High on the front of a press, a hand-opened door covers the die-height adjuster. Please design the door leaf. Positions are from the middle of the opening, seen from the front.

- It closes an opening 720 wide and 820 mm high in a flat frame 6 mm thick.
- Two hinges on the left have their axis 389 mm from the middle and 9 mm in front of the frame, at 300 mm above and below. They let it swing 165 degrees.
- Two quarter-turn latches with a 22 mm shank have cams that reach 45 mm from the shank and must catch behind the opening's right edge.
- A sponge strip, 10 wide and 22 mm thick, seals it against dust. It should be squeezed by 2 to 5 mm, so that the latches turn by hand.
- Oil mist and vibration; one person lifts it off.
- 24 a year.

A flat sheet this large would drum and bow between its latches, so all four edges are folded back into a shallow tray. It measures 760 x 860 mm, which laps the opening by 20 mm all round.

The seal sets the depth. With 2 mm sheet and 20 mm edges standing 0.5 mm off the frame, the strip has 18.5 mm of room and is squeezed by 3.5 mm.

The latch holes are 22.5 mm, at 330 mm right of the middle and 190 mm above and below. There the 45 mm cams reach 15 mm behind the frame's edge at 360 mm.

Laser cutting and bending need no tools of their own for 24 doors. DC01 folds well at a 2 mm inside radius, takes the welded hinges, and keeps the leaf to about 11 kg.

The part in build123d (millimetres):

```python
"""Front door, laid on its outer face. The origin is in the middle of that face; seen from the front, x points right, y down and z back toward the frame."""

from build123d import *

DOOR_W = 760
DOOR_H = 860
DOOR_DEPTH = 20
DOOR_T = 2
LATCH_X = 330
LATCH_RISE = 190
DEVICE_HOLE = 22.5
CUT = Mode.SUBTRACT
WAY = {"+x": (1, 0, 0), "-x": (-1, 0, 0), "+y": (0, 1, 0), "-y": (0, -1, 0), "+z": (0, 0, 1), "-z": (0, 0, -1)}


def both(half):
    return (-half, half)


def grid(us, vs):
    return [(u, v) for u in us for v in vs]


def across(axis, station):
    return {"x": Plane.YZ.offset(station), "y": Plane.XZ.offset(-station), "z": Plane.XY.offset(station)}[axis]


def facing(way, station, places):
    """Locations on a face, each with its z axis pointing that way."""
    return [Plane(across(way[1], station).from_local_coords(p), x_dir=(0, 1, 0) if way[1] == "x" else (1, 0, 0), z_dir=WAY[way]).location for p in places]


def outline(corners):
    """A closed sketch through corners (u, v) or (u, v, radius)."""
    with BuildSketch() as sketch:
        Polygon(*[c[:2] for c in corners], align=None)
        for corner in corners:
            if len(corner) > 2 and corner[2]:
                fillet(sketch.vertices().sort_by_distance((*corner[:2], 0))[0], corner[2])
    return sketch.sketch


def folded(line, thickness, radius=None):
    """The section of bent sheet: one face follows the line, and the metal lies to its left."""
    radius = radius or thickness
    points = [Vector(p) for p in line]
    runs = [(b - a).normalized() for a, b in zip(points, points[1:])]
    face, back = [], []
    for point, before, after in zip(points, [runs[0], *runs], [*runs, runs[-1]]):
        inner = point + Vector(0, 0, 1).cross(before + after) * (thickness / (1 + before.dot(after)))
        turn = before.cross(after).Z
        radii = (0, 0) if abs(turn) < 1e-6 else (radius + thickness, radius) if turn > 0 else (radius, radius + thickness)
        face.append((point.X, point.Y, radii[0]))
        back.append((inner.X, inner.Y, radii[1]))
    return outline(face + back[::-1])


def prism(axis, span, sketch, mode=Mode.ADD):
    extrude(across(axis, min(span)) * sketch, amount=abs(span[1] - span[0]), dir=WAY["+" + axis], mode=mode)


def boss(axis, span, diameter, places=((0, 0),), mode=Mode.ADD):
    with Locations(*facing("+" + axis, sum(span) / 2, places)):
        Cylinder(diameter / 2, abs(span[1] - span[0]), mode=mode)


def bore(axis, span, diameter, places=((0, 0),)):
    boss(axis, span, diameter, places, CUT)


def tray(width, length, depth, thickness):
    """Sheet that lies on z = 0 with its four edges folded up."""
    for axis, here, along in (("y", width, length), ("x", length, width)):
        section = folded([(-here / 2, depth), (-here / 2, 0), (here / 2, 0), (here / 2, depth)], thickness)
        prism(axis, both(along / 2 - 2 * thickness), section)


width = DOOR_W
height = DOOR_H
latches = grid([LATCH_X], both(LATCH_RISE))

with BuildPart() as door:
    tray(width, height, DOOR_DEPTH, DOOR_T)
    bore("z", (0, DOOR_T), DEVICE_HOLE, latches)

result = door.part
```
